Job: turn a servo's rotation into the push and pull of a link that bends a robot arm's elbow.

From the servo's axis:

- the servo's horn, 20 mm across, lies against the inner face; it has four plain 3.2 mm holes on a 14 mm circle, and a centre screw with a 5.6 mm head that must be reachable from outside;
- the link's pin is at 26.5 mm, in a flanged ball bearing 3 x 8 x 4 mm, flange 9.5 mm across and 0.9 mm thick on the outer face;
- the link runs on the inner side, its middle plane about 5 mm from that of this part.

The servo stalls at 1.08 N m. Near one end of its travel the link's line passes only 8.8 mm from the axis, so it can then push with 123 N. Travel is 140 degrees. Make 2,000 a year.

At stall the link's force across the crank is 1.08 / 0.0265 = 41 N; the rest, 116 N, runs along it. The part is a flat lever of 1.9 mm 5052-H32, cut by laser.

Its neck is 10 mm wide. Bending in its plane gives 41 x 14.2 / 31.7 = 18 MPa, and the direct load 6 MPa. The sideways offset of the link matters more: 116 N x 5.2 mm on a modulus of 6 mm³ is 100 MPa, if the crank takes it all. The sum of about 125 MPa is still below this sheet's yield of some 190 MPa. Fillets of 6 mm lead the neck into both round ends.

The horn's holes are plain, so the crank has the M3 threads: 3.8 turns in the sheet, enough for 0.5 N m with a locking patch. A 6.4 mm hole gives access to the centre screw.

The bearing's seat is reamed to 7.99 mm, since a tighter one would bind the balls. It has 2.5 mm of metal around it.

The part in FreeCAD (millimetres):

```python
"""Crank."""

from math import cos, radians, sin, sqrt

import FreeCAD as App
import Part
from FreeCAD import Vector

T = 1.9
M3 = 3
M3_CLEAR = 3.2
HORN_D = 20
HORN_PCD = 14
HORN_EYE = 6.4  # room for the centre screw's head
PIVOT_SEAT = 7.99  # reamed; any tighter would bind the balls
CRANK_L = 26.5
EYE_R = 6


def polar(radius, angle, about=(0, 0)):
    return about[0] + radius * cos(radians(angle)), about[1] + radius * sin(radians(angle))


HORN_HOLES = [polar(HORN_PCD / 2, 90 * k) for k in range(4)]


def horn_pattern(hole=M3_CLEAR, eye=HORN_EYE):
    """Four holes on a circle of 14 and the centre hole, for a 25T disc horn."""
    holes = [Part.makeCylinder(eye / 2, T)]
    for x, y in HORN_HOLES:
        holes.append(Part.makeCylinder(hole / 2, T, Vector(x, y, 0)))
    return holes


def fillet_arc(start, centre, end, radius):
    """The short arc from start to end about centre."""
    middle = centre + ((start - centre) + (end - centre)).normalize() * radius
    return Part.Arc(start, middle, end).toShape()


horn_r = HORN_D / 2 + 0.5
pivot_r = EYE_R + 0.5
arm_y = 10 / 2
fillet_r = 6
pivot = Vector(CRANK_L, 0, 0)

# Fillet centres, clear of the arm's side and of each round end by the radius
fillet_y = arm_y + fillet_r
horn_x = sqrt((horn_r + fillet_r) ** 2 - fillet_y ** 2)
pivot_x = CRANK_L - sqrt((pivot_r + fillet_r) ** 2 - fillet_y ** 2)

# Each side runs from the horn to the pivot
sides = []
horn_ends = []
pivot_ends = []
for side in (1, -1):
    horn_centre = Vector(horn_x, side * fillet_y, 0)
    pivot_centre = Vector(pivot_x, side * fillet_y, 0)
    horn_end = horn_centre * (horn_r / (horn_r + fillet_r))
    pivot_end = pivot + (pivot_centre - pivot) * (pivot_r / (pivot_r + fillet_r))
    arm_start = Vector(horn_x, side * arm_y, 0)
    arm_end = Vector(pivot_x, side * arm_y, 0)
    sides.append([
        fillet_arc(horn_end, horn_centre, arm_start, fillet_r),
        Part.LineSegment(arm_start, arm_end).toShape(),
        fillet_arc(arm_end, pivot_centre, pivot_end, fillet_r),
    ])
    horn_ends.append(horn_end)
    pivot_ends.append(pivot_end)

horn_arc = Part.Arc(horn_ends[0], Vector(-horn_r, 0, 0), horn_ends[1]).toShape()
pivot_arc = Part.Arc(pivot_ends[1], Vector(CRANK_L + pivot_r, 0, 0), pivot_ends[0]).toShape()

top, bottom = sides
outline = Part.Wire(bottom + [pivot_arc] + top[::-1] + [horn_arc])
crank = Part.Face(outline).extrude(Vector(0, 0, T))

for hole in horn_pattern(M3):
    crank = crank.cut(hole)
crank = crank.cut(Part.makeCylinder(PIVOT_SEAT / 2, T, pivot))

result = crank
Part.show(result)
```
